A robot's 10 mm rear axle is turned by this gear, which meshes with an idler of 20 teeth, module 1.25 and 20 degrees, 29.5 mm away from axis to axis. From the robot's middle plane the idler's teeth reach out to 18 mm on this side, a rack that must not be touched fills the first 6 mm, the axle has a 3 mm cross hole at 23 mm for a spring pin 16 mm long, and a bearing block begins at 38 mm. The gear swings 255 degrees to and fro with each stroke, indoors, under at most 65 N at the teeth, which is 1.1 N m; one is needed a year.

The centre distance holds 2 x 29.5/1.25 = 47 teeth in all, so this gear gets 27. The teeth are 10 mm wide and run from 8 to 18 mm, which keeps them 2 mm from the rack and wholly on the idler.

Next to them a hub of 17.6 mm diameter and 10 mm length puts the cross pin at 23 mm, outside the mesh. The 16 mm pin ends 0.8 mm below the hub's surface at each side.

One gear a year is a printing job. PLA is stiff and holds a clean tooth. I print it solid on its toothed face, so each layer holds the whole profile. The root stress is about 65/(10 x 1.25 x 0.3) = 17 MPa.

The pin bears on about 3 x 3 mm of plastic at each side, 6.5 mm from the axis. That is 85 N on 9 mm², or 9 MPa. The bore is reamed to 10.1 mm and the pin's hole drilled in a jig.

CAD program (build123d, mm):

```python
"""Axle gear. z = 0 is its toothed end face, 8 mm from the robot's middle plane; z points away from that plane."""

from math import acos, cos, degrees, pi, radians, sin, tan
from build123d import *

MODULE, PRESSURE_ANGLE, BACKLASH = 1.25, 20, 0.4
GEAR_TEETH = 27
AXLE_D = 10
GEAR_W, GEAR_HUB_D, GEAR_HUB_L, GEAR_BORE = 10, 17.6, 10, AXLE_D + 0.1
PIN_D = 3
UP = (Align.CENTER, Align.CENTER, Align.MIN)


def polar(r, angle, about=(0, 0)):
    return about[0] + r * cos(radians(angle)), about[1] + r * sin(radians(angle))


FLIP = Rot(180, 0, 0)
ALONG_X = Rot(0, 90, 0)


def turned(*profile, along=Axis.Z):
    """A body of revolution from (radius, height) corners."""
    with BuildPart() as body:
        with BuildSketch(Plane.XZ if along == Axis.Z else Plane.XY):
            Polygon(*profile, align=None)
        revolve(axis=along)
    return body.part


def gear_outline(teeth):
    """Involute teeth, the first along x."""
    pitch_r = MODULE * teeth / 2
    base_r, tip_r, root_r = pitch_r * cos(radians(PRESSURE_ANGLE)), pitch_r + MODULE, pitch_r - 1.25 * MODULE

    def half(r):
        roll, at_pitch = acos(min(base_r / r, 1)), radians(PRESSURE_ANGLE)
        return degrees((pi * MODULE - BACKLASH) / (4 * pitch_r) + tan(at_pitch) - at_pitch - tan(roll) + roll)

    radii = [base_r + (tip_r - base_r) * f for f in (0, 0.2, 0.55, 1)]
    with BuildSketch() as sketch:
        with BuildLine():
            for k in range(teeth):
                mid, gap = 360 * k / teeth, 360 / teeth
                for side in (-1, 1):
                    Line(polar(root_r, mid + side * half(base_r)), polar(base_r, mid + side * half(base_r)))
                    Spline(*[polar(r, mid + side * half(r)) for r in radii])
                ThreePointArc(polar(tip_r, mid - half(tip_r)), polar(tip_r, mid), polar(tip_r, mid + half(tip_r)))
                ThreePointArc(polar(root_r, mid + half(base_r)), polar(root_r, mid + gap / 2), polar(root_r, mid + gap - half(base_r)))
        make_face()
    return sketch.sketch


def lead_in(d, size=0.4):
    """Cone that breaks the mouth of a bore at z = 0; the bore lies toward +z."""
    return turned((0, 0), (d / 2 + size, 0), (d / 2, size), (0, size))


with BuildPart() as gear:
    extrude(gear_outline(GEAR_TEETH), GEAR_W, dir=(0, 0, 1))
    Cylinder(GEAR_HUB_D / 2, GEAR_W + GEAR_HUB_L, align=UP)
    Hole(GEAR_BORE / 2)
    with Locations(Pos(), Pos(0, 0, GEAR_W + GEAR_HUB_L) * FLIP):
        add(lead_in(GEAR_BORE), mode=Mode.SUBTRACT)
    with Locations(Pos(0, 0, GEAR_W + GEAR_HUB_L / 2) * ALONG_X):
        Cylinder(PIN_D / 2, 2 * GEAR_HUB_D, mode=Mode.SUBTRACT)

result = gear.part
```
